At each end of a welded housing, two sliding arms share a pair of channels, and this part frames that end. Take the centre of the pair as datum. The channels are 90 mm high and span 190 mm between the outer webs' inner faces; those webs, the floor and the deck are each 10 mm thick, and the floor is 220 mm wide. An 80 mm arm comes out of one channel, 50 mm to one side of the datum. Above and below it sit bronze liners 75 mm wide, whose heads are held on this part by M8 screws 50 mm apart, 54.5 mm above and below the datum. The other channel must stay open, so that a grease gun can reach the tail of the opposite arm. On a kerb the arm pushes up with 52 kN. We need 200 a year, for outdoor use in mud.

The frame has to stiffen the end of a box made of 10 mm plate, so I cut it from 15 mm S355 and weld it on. Its opening is 192 x 92 mm, 1 mm clear of the channel faces all round, so the liners bear on the channels and not on a cut edge.

The outside is 230 x 126 mm. That leaves 8 mm standing above the deck and below the floor, and 10 mm outside the webs, as ledges for fillet welds. The top rim is only 17 mm high and could not carry 52 kN across the opening by itself; welded along the deck's edge, it works together with the deck.

The four M8 holes lie on the middle of the rims, at 25 and 75 mm to the arm's side. They are tapped after welding, since the heat would distort finished threads. At the back they open right across the outer edges of deck and floor, where the fillets run, and weld metal would fill them. So I stop each fillet 5 mm short of a hole on either side, which leaves 194 of 230 mm welded along the deck and 184 of 220 mm along the floor. One opening over both channels leaves the opposite arm's tail within reach.

The part in CadQuery (millimetres):

```python
"""Housing mouth, drawn flat about the middle of the pair of channels: Y is up, and the arm comes out on the -X side."""

import cadquery as cq

PLATE = 10
CHANNEL = 90
CHANNEL_PITCH = CHANNEL + PLATE
STAGGER = CHANNEL_PITCH / 2  # from the middle of the pair to the arm's axis
HOUSING_WIDTH = 230
MOUTH_HEIGHT, MOUTH_THICK, MOUTH_OPENING = 126, 15, CHANNEL + 2
ARM = 80
PLAY_UPRIGHT = 1
LINER_SCREWS = 50
LINER_FACE = (ARM + PLAY_UPRIGHT) / 2  # from the arm's axis
LINER_SCREWS_Z = (MOUTH_OPENING + MOUTH_HEIGHT) / 4 - LINER_FACE
MOUTH_TAPS = [(j * LINER_SCREWS / 2 - STAGGER, k * (LINER_FACE + LINER_SCREWS_Z)) for j in (-1, 1) for k in (-1, 1)]

opening = (
    cq.Workplane("XY")
    .box(CHANNEL_PITCH + MOUTH_OPENING, MOUTH_OPENING, MOUTH_THICK, centered=(True, True, False))
    .edges("|Z")
    .fillet(3)
)

mouth = (
    cq.Workplane("XY")
    .box(HOUSING_WIDTH, MOUTH_HEIGHT, MOUTH_THICK, centered=(True, True, False))
    .edges("|Z")
    .fillet(6)
    .cut(opening)
    .faces(">Z")
    .workplane(origin=(0, 0, MOUTH_THICK))
    .pushPoints(MOUTH_TAPS)  # M8, tapped after welding; the fillets at the back stop 5 mm short of each hole
    .hole(8)
)

result = mouth
```
